Background: a hand-closed clip pinches the flat filling neck of an indoor helium blimp. Two smooth films alone would leak along their creases, so something soft has to back them up.

Measured from the middle of the clip's length:
- The neck covers 38 mm to each side.
- The groove is 4.7 mm wide at its floor and 2.1 mm deep. It is free from −46.5 mm to +42.6 mm.
- A rib with a 2 mm wide tip closes over the groove's middle. It stops 1.9 mm above the floor at the hinge end and about 2.25 mm at the latch end. Its flanks spread at 45°, and on one side a lip of the same jaw fills the space between rib and groove wall down to 2.5 mm above the floor at the hinge end.
- The clip's jaws are light plastic, so the whole squeeze should stay below 10 N.
- The part must stay in the groove when the clip is opened, and must not let helium pass through itself.
- Ten a year.

The gap under the rib varies from 1.9 to 2.25 mm, so the strip has to be soft and clearly thicker than either. At 3 mm it is squeezed by 37% at the hinge and still by 25% at the latch.

Closed-cell foam keeps the gas from seeping through it. A soft grade presses back with roughly 25 kPa; over the rib's 2 mm tip and 84 mm of length that is about 4 N. The rib's flanks and the lip beside it widen the pressed strip to 4.4 mm. They press less deeply, but even at the full 25 kPa the whole would be 9.2 N, just below the 10 N that the jaws allow, so the foam must not be a stiffer grade.

The length of 84 mm overlaps the neck by 4 mm at each end and stops 0.6 mm short of the groove's free end. The width of 4.6 mm drops into the groove with 0.1 mm to spare. Self-adhesive sheet keeps the strip in place, and a laser cuts the outline with no die. The corners are rounded by 0.5 mm.

CAD program (build123d, mm):

```python
"""Clip seal."""

from build123d import *

SEAL_L = 84
SEAL_W = 4.6
SEAL_T = 3
SEAL_R = 0.5

with BuildPart() as seal:
    with BuildSketch():
        RectangleRounded(SEAL_L, SEAL_W, SEAL_R)
    extrude(amount=SEAL_T)

result = seal.part
```
